The battery of our mobile robot goes in from below, through an opening in the floor plate. Please design what carries the pack in that opening.

The datum is the middle of the opening, on the plate's underside. The opening is 154 mm wide and 244 mm long. The pack is 150 x 240 mm, weighs 7 kg and has its underside level with the plate's. The plate has six M4 threads, at 103 mm left and right of the middle, and at -100, 0 and 100 mm along the length. Foam pads press the pack down from above. Allow 200 N in all for weight, pads and jolts.

Stay within 10 mm below the plate, screw heads included, because the robot crosses steps. The floor may be damp from mist. We build 100 a year.

With the pack's underside level with the plate, a flat sheet does the whole job and needs no bends. I laser cut it from 3.04 mm S235, tumble off the burrs and powder coat it against the damp. With button heads it hangs about 5 mm below the plate.

It is 222 mm wide, which leaves 8 mm outside the screws' centres, and 244 mm long like the opening. The six holes are 4.5 mm.

Two windows of 100 × 80 mm save about 0.4 kg. They leave three cross strips, 84 mm wide together, to carry the pack between the screw rows. With 200 N spread over the pack's width, the bending moment is 200 × 32.75 = 6550 N mm, and 6550 / (84 × 3.04² / 6) = 51 MPa. Even if the load were all in the middle, the sag would stay under 1 mm.

The model, in OpenSCAD:

```openscad
// Battery tray. z = 0 is its underside; its top, at z = 3.04, lies against the floor plate's underside.

$fn = 96;

SIDES = [-1, 1];
STEEL_T = 3.04;
CLEAR_4 = 4.5;  // clearance hole
BATTERY = [150, 240, 110];
BATTERY_PLAY = 2;  // the battery goes in from below, on a tray
TRAY_W = 222;
TRAY_SCREW_X = 103;
TRAY_SCREW_YS = [-100, 0, 100];

module rounded_rectangle(width, length, radius) {
    offset(r = radius)
        square([width - 2 * radius, length - 2 * radius], center = true);
}

module windows() {
    for (side = SIDES)
        translate([0, side * BATTERY[1] / 4.5])
            rounded_rectangle(BATTERY[0] - 50, BATTERY[1] / 3, 10);
}

module tray_bolts() {
    for (side = SIDES, y = TRAY_SCREW_YS)
        translate([side * TRAY_SCREW_X, y])
            circle(d = CLEAR_4);
}

module tray() {
    linear_extrude(height = STEEL_T)
        difference() {
            rounded_rectangle(TRAY_W, BATTERY[1] + 2 * BATTERY_PLAY, 8);
            windows();
            tray_bolts();
        }
}

tray();
```
